- Closes the top of a hollow handle grip and guides its push button.
- Grip: glass-filled nylon, 149 x 19 mm outside at the top, about 15 mm wide inside. Its open edge follows an arch of 208 mm radius.
- Datum: the crown of that arch, z up.
- Button: 40 x 10 mm with 3 mm corners, top at z 6. A 44 x 13 mm flange at its foot has its upper face at z -8.5 at rest. It is pressed down by 2.1 mm and a spring returns it.
- The cap must stop the flange at rest and keep the button from tilting.
- People lean on it with up to 330 N, bare-handed. It must not come off or pinch.
- 2,400 a year, outdoors.

Since the grip is glass-filled nylon, the cap is moulded in the same PA6-GF30 and welded on by ultrasound. No screw heads meet the palm. Flat on flat, the cap's underside and the grip's edge would have nothing to start the melt, and the weld couldn't be trusted to hold. So a pointed ridge runs round the underside, 0.5 mm high with a 60 degree tip, 1 mm in from the cap's outline, where it meets the grip's edge near its middle. It melts as the cap sinks onto that edge. At each rounded corner it leaves a gap of about 1.4 mm, in all under 2% of the way round. The weld needn't be watertight there, since the button's opening isn't either.

The cap is a 2.5 mm shell on the grip's own arch, so a hand's weight passes straight into the grip's edge. Its upper edges are rounded by 1.5 mm. It measures 148.5 x 18.6 mm, slightly inside the grip's outline at the crown and about flush with it at the ends.

A collar hangs from it round the button and ends at z -8.5, where it stops the flange. The opening leaves 0.2 mm a side at its lower end and guides the button over about 11 mm, cap included. That keeps it upright when it is pressed at one end.

The collar's outside is about 14 mm wide and drops into the grip with a quarter of a millimetre a side, which centres the cap across the grip for welding. Lengthwise the collar has about 50 mm free at each end, and its play lets the cap's ends swing sideways by about 1.2 mm, so the welding fixture must hold both ends in line with the grip.

The model, in build123d:

```python
"""Grip cap. Welded on the grip by ultrasound; its collar guides the button and stops its flange.

Here the crown of the grip's arch is at z = 36 (GRIP_H), not at z = 0.
"""

from math import radians, tan
from build123d import *

DRAFT = 1
GRIP_W = 149
GRIP_D = 19
GRIP_H = 36
GRIP_ARCH = 208
CAP_T = 2.5
CAP_ROUND = 1.5
RIDGE_H = 0.5
RIDGE_IN = 1  # from the cap's outline
RIDGE_ROOT = 0.3  # its depth in the cap
BUTTON_L = 40
BUTTON_W = 10
WIRE_D = 4
WIRE_TOP = 23.5


def slope(angle):
    return tan(radians(angle))


Y = Vector(0, 1, 0)


def taper(size, z0, z1, corner=0, draft=DRAFT, at=(0, 0)):
    """A block of that size at z0, which narrows by its draft on the way to z1."""
    with BuildPart() as part:
        for z in (z0, z1):
            less = abs(z - z0) * slope(draft)
            with BuildSketch(Plane.XY.offset(z)), Locations(at):
                RectangleRounded(size[0] - 2 * less, size[1] - 2 * less, corner - less) if corner else Rectangle(size[0] - 2 * less, size[1] - 2 * less)
        loft(ruled=True)
    return part.part


def arch(top, radius=GRIP_ARCH):
    """All that lies under an arch across the grip."""
    return Solid.make_cylinder(radius, 200, Plane((0, -100, top - radius), z_dir=Y))


def weld_ridge():
    """Starts the weld's melt: runs with a 60 degree tip under the cap's sides and ends, with a small gap in each rounded corner."""
    x, y, centre = (GRIP_W - 0.5) / 2 - RIDGE_IN, (GRIP_D - 0.4) / 2 - RIDGE_IN, GRIP_H - GRIP_ARCH
    half = (RIDGE_H + RIDGE_ROOT) * slope(30)
    with BuildPart() as part:
        for plane, middle, z in ((Plane.YZ, y, GRIP_H), (Plane.XZ, x, centre + (GRIP_ARCH ** 2 - x ** 2) ** 0.5)):
            with BuildSketch(plane):
                for at in (-middle, middle):
                    with BuildLine():
                        Polyline((at - half, z + RIDGE_ROOT), (at, z - RIDGE_H), (at + half, z + RIDGE_ROOT), close=True)
                    make_face()
            if middle == y:
                revolve(axis=Axis((0, 0, centre), Y))  # along the arch
            else:
                extrude(amount=y - 0.8, both=True)
        add(taper((GRIP_W - 1.3, GRIP_D - 1.2), GRIP_H - 15, GRIP_H + 1, 3.6, 0), mode=Mode.INTERSECT)
    return part.part


BUTTON_Z = WIRE_TOP + WIRE_D / 2

low = GRIP_H - 15
with BuildPart() as cap:
    add(taper((GRIP_W - 0.5, GRIP_D - 0.4), low, GRIP_H + CAP_T + 1, 4, 0))
    add(arch(GRIP_H + CAP_T, GRIP_ARCH + CAP_T), mode=Mode.INTERSECT)
    fillet(cap.faces().filter_by(GeomType.CYLINDER).sort_by(SortBy.AREA)[-1].edges(), CAP_ROUND)
    add(arch(GRIP_H), mode=Mode.SUBTRACT)
    add(weld_ridge())
    add(taper((BUTTON_L + 4.4, BUTTON_W + 4.4), GRIP_H + 0.5, BUTTON_Z + 2, 5))
    add(taper((BUTTON_L + 0.4, BUTTON_W + 0.4), BUTTON_Z + 2, GRIP_H + 5, 3.2, -0.55), mode=Mode.SUBTRACT)

result = cap.part
```
